A dial on a mower sets the cutting height in six clicks, and this part makes the clicks and holds the setting. Heights are above the flat top of the dial's screw, which turns below it.

- The screw's top has six radial grooves, 1.2 mm deep with sides of 28 degrees. They pass under this part 22 mm from the axis.
- Above, a fixed frame leaves 35.5 x 9.5 mm, its long side along the direction of turning. Two ribs across its ends face down at 2.2 mm; they are 3 mm wide and their middles are 33 mm apart, which leaves 30 mm between their inner edges, where a leaf that bows upward bears.
- Without friction the cutter's weight would turn the dial with 0.13 N m. Hold at least twice that, yet let fingers turn it.
- It must need no fastening, since it is dropped in before the screw.
- Damp air; 8,000 a year.

A loose leaf, trapped between the ribs and the screw, needs no fastening. It is 9 mm wide and 35 mm long, so the frame guides it and its ends can slide on the ribs as it flexes.

In its middle is a V with the grooves' own 28 degrees. The V is 0.45 mm deeper than the room it has, so it presses even when seated and the dial has no rattle. Riding out of a groove adds 0.9 mm, less than the groove's depth because the tip of the V is rounded.

At 0.4 mm thick I estimate 20 N between two grooves and a stress of 700 MPa; both want testing. That asks for hard 301 strip, which also stands the damp. The V leaves the groove's flank at about 16 N, so the hold is 16 N × 22 mm × tan(28° + 11° of friction) = 0.29 N m. That is just over twice the cutter's pull, with the screw's own friction on top.

It is cropped from strip and bent on a multi-slide, with bends of 2 mm radius so that hard strip does not crack.

CAD program (CadQuery, mm):

```python
"""Detent spring. Its ends press up against two ribs, loose, and slide there; between two grooves it presses with 20 N, at 700 MPa.
z = 0 is the underside of its flat ends, 1.8 mm above the screw's top; SCREW_TOP and DETENT_Z are heights above the ground."""

import math
import cadquery as cq


def tan(degrees):
    return math.tan(math.radians(degrees))


def both(half):
    """A right half of (x, ...) rows, followed by its mirror image."""
    return [*half, *[(-x, *rest) for x, *rest in reversed(half) if x]]


SPRING_BEND = 2
SCREW_TOP = 203
DETENT = 0.4
DETENT_WIDE = 9
DETENT_HALF = 17.5
DETENT_Z = 204.8
DETENT_ANGLE = 28
DETENT_DEPTH = 1.2
DETENT_PRELOAD = 0.45

DETENT_NOSE = DETENT_Z - (SCREW_TOP - DETENT_DEPTH) + DETENT_PRELOAD  # it is drawn free, a little into the groove, on which it presses
DETENT_BEND = DETENT_NOSE / tan(DETENT_ANGLE)

underside = both([(DETENT_HALF, 0), (DETENT_BEND, 0), (0, -DETENT_NOSE)])
top = both([
    (DETENT_HALF, DETENT),
    (DETENT_BEND - DETENT * tan(DETENT_ANGLE / 2), DETENT),
    (0, -DETENT_NOSE + DETENT / math.cos(math.radians(DETENT_ANGLE))),
])

spring = (
    cq.Workplane("XZ")
    .polyline(underside + top[::-1])
    .close()
    .extrude(DETENT_WIDE / 2, both=True)
    # insides of the three bends, then their outsides
    .edges("|Y and (not (<X or >X or <Z or >Z))")
    .fillet(SPRING_BEND)
    .edges("|Y and (<Z or >Z) and (not (<X or >X))")
    .fillet(SPRING_BEND + DETENT)
)

result = spring
```
